Six pads keep a tool magazine's turning disc from tipping against its iron track. Please design the pad; we need 1,800 a year.

It sits on a flat aluminium lug, 60 mm wide, and slides on a greased, machined ring that runs from radius 182 to 198. The lug's face is 6.0 mm from the track, and we want 0.1 mm of play there. The lug offers radius 172 to 201; beyond that stands a steel ring. It has two M6 threads at radius 186, 26 mm apart along the tangent.

With every pot full, one pad may carry 3 kN. The disc moves slowly, in steps, among coolant mist. Nothing metal may touch the track, even after some wear.

Slow sliding on greased iron under 3 kN calls for a stiff, slippery plastic, so I take acetal sheet. The outline is plain enough to cut on a router.

The pad is 5.9 mm thick, which leaves the 0.1 mm of play in the 6.0 mm gap. Sheet isn't that accurate as bought, so it is faced first.

At 22 x 48 mm and centred on radius 186, it reaches from 175 to 197 and stays 4 mm clear of the steel ring. About 420 mm² bears on the track once the screw heads are taken off, so 3 kN gives roughly 7 MPa.

Two countersunk M6 screws hold it. Their heads lie 1 mm under the sliding face, and that is the wear allowance before metal touches. The corners are rounded 3 mm.

The part in CadQuery (millimetres):

```python
"""Wear pad. The origin is on the lug's face at radius 186; x points away from the disc's axis, and the sliding face is at z = -5.9."""

import cadquery as cq

CLEARANCE = {3: 3.4, 4: 4.5, 5: 5.5, 6: 6.6, 8: 9, 10: 11, 12: 13.5, 16: 17.5}
PAD_SIZE = (22, 48)
PAD_SCREWS = [(0, 13), (0, -13)]
WEAR_THICK = 5.9
WEAR_SINK = 1


def countersunk(body, points, d, sunk=0):
    head = 1.12 * d + sunk
    return body.pushPoints(points).cskHole(CLEARANCE[d], 2 * head, 90)


def make_wear_pad():
    pad = (
        cq.Workplane("XY")
        .rect(*PAD_SIZE)
        .extrude(-WEAR_THICK)
        .edges("|Z")
        .fillet(3)
    )
    return countersunk(pad.faces("<Z").workplane(origin=(0, 0, 0)), PAD_SCREWS, 6, WEAR_SINK)


result = make_wear_pad()
```
